- A safety part: with a pin through it, it blocks a valve's gate so that nobody can move it.
- Distances run from the valve's centre line (x) and the gate's middle plane (z).
- Pin: 8 mm, at x 81.5, passing through the gate and one tab on each side of it. Two pins are used together, so four tabs share the load.
- Gate: faces at z 4, with 0.5 mm of play, sliding past vertically.
- Support: a vertical steel leg whose flat face is at z 15, from x 115 to 143.5, where the leg's bend begins. The tab is fixed to it permanently.
- Load: 17 kN from the valve's screw, vertical, on the four tabs.
- Hands come near it. Outdoor, wet use.
- 4,800 pieces a year.

Each tab carries 4.25 kN as a short cantilever, 33.5 mm from the pin to the leg's edge. A section 8 mm thick and 24 mm high then sees 4,250 × 33.5/768 = 185 MPa. S355 gives a good margin. With one pin left out the stress doubles to 370 MPa and the tab yields, so both pins must be fitted.

The tab lies against the leg's face, from z 7 to 15, which leaves 3 mm to the gate. It is 68 mm long and laps 24 mm onto the leg for the welds.

The hole is 9 mm, to let an 8 mm pin find its way through two tabs and the gate. At least 6 mm of steel surrounds it. The free corners have a 6 mm radius.

It is a flat laser-cut piece, the same for every position. Tumbling takes off the sharp edges before welding and painting.

The part in CadQuery (millimetres):

```python
"""Lockout tab. The origin is the pin hole's centre, halfway through the thickness: x 81.5, z 11 in the valve."""

import cadquery as cq

LOCK_X = 81.5
LOCK_D = 9
LEG_X = 115
TAB_X, TAB_H, TAB_R = 71, 24, 6
TAB_T, TAB_LAP = 8, 24

result = (
    cq.Workplane("XY", origin=(TAB_X - LOCK_X, 0, 0))
    .box(LEG_X + TAB_LAP - TAB_X, TAB_H, TAB_T, centered=(False, True, True))
    .edges("|Z and <X")
    .fillet(TAB_R)
    .cut(cq.Workplane("XY").circle(LOCK_D / 2).extrude(TAB_T / 2, both=True))
)
```
